A feeding robot's mast stands too far inboard for the arm that it carries. This part bridges the gap. Measure from the mast's outer face and the arm's underside: the mast's face is 152 wide and reaches up to 133; the arm's root, 88 wide and 89 high, must sit 114 out from that face. At the drives' peak the arm brings in 2.5 kN along the track, 3.9 kN across it and, from the latter, a tilting moment of 1.6 kN m. The pull along the track acts 241 out from the arm's root, so it also turns the part about the upright with 0.6 kN m. The barn is damp, and water must not stand on the part or in it. 80 a year.

The gap of 114 mm is the width of a stock box tube, 114.3 x 152.4 x 4.8, so a short upright length of it fills the space with no fitted plates. It is sawn from S235 and welded to the mast.

The foot is cut at 38°. That leaves the face on the mast 249 mm tall, for a long weld against the 1.6 kN m, while the outer face is only 159 mm tall. The outer face still reaches 31 mm below the arm and 39 above it, so the arm's welds land on flat wall.

Hot-dip zinc protects it inside and out. The sloping foot stays open, so zinc and later water run out there. The top is square and takes a lid, so two Ø8 vents sit 12 mm below it, near the corners of one side, where air would otherwise be trapped in the bath.

The face on the mast has a vent of its own. Welded all round, it shuts in a lap of 249 x 133 mm, about 330 cm², and air and damp caught there could burst it in the hot zinc. So a Ø10 hole through the middle of that face lets them out into the tube. It is drilled before the part is welded on.

CAD program (CadQuery, mm):

```python
"""Knee. The origin is on the tube's axis, at the middle of the sloping foot; x points away from the mast and z up.
The mast's outer face lies at x = -57.15 and the arm's underside at z = 76."""

import math
import cadquery as cq

T5 = 4.76
MAST_W = 114.3
MAST_D = 152.4
MAST_MITRE = 38
KNEE_FOOT = 1428
KNEE_TOP = 1632
MAST_VENT_D = 8
KNEE_VENT = (42, 1620)
LAP_VENT_D = 10  # vents the lap on the mast in the zinc bath
LAP_VENT_Z = 1508  # the middle of that lap
SIDES = (-1, 1)


def rounded_bar(w, h, r, bottom, top):
    """An upright bar with rounded corners."""
    return (
        cq.Workplane("XY", origin=(0, 0, bottom))
        .rect(w, h)
        .extrude(top - bottom)
        .edges("|Z")
        .fillet(r)
    )


def mitred_tube(w, h, wall, length, start):
    """A box tube along z from 0; its foot rises toward +x by the mitre."""
    rise = w * math.tan(math.radians(start))
    below_foot = (
        cq.Workplane("XZ")
        .polyline([(-w, -rise), (w, rise), (w, -2 * w), (-w, -2 * w)])
        .close()
        .extrude(h, both=True)
    )
    outside = rounded_bar(w, h, 2 * wall, -w, length)
    bore = rounded_bar(w - 2 * wall, h - 2 * wall, wall, -2 * w, length + w)
    return outside.cut(bore).cut(below_foot)


knee = mitred_tube(MAST_W, MAST_D, T5, KNEE_TOP - KNEE_FOOT, start=MAST_MITRE)
knee = (
    knee.copyWorkplane(cq.Workplane("XZ", origin=(0, -MAST_D / 2, 0)))
    .pushPoints([(s * KNEE_VENT[0], KNEE_VENT[1] - KNEE_FOOT) for s in SIDES])
    .circle(MAST_VENT_D / 2)
    .cutBlind(-T5)
)
knee = (
    knee.copyWorkplane(cq.Workplane("ZY", origin=(-MAST_W / 2, 0, 0)))
    .pushPoints([(LAP_VENT_Z - KNEE_FOOT, 0)])
    .circle(LAP_VENT_D / 2)
    .cutBlind(-T5)
)

result = knee
```
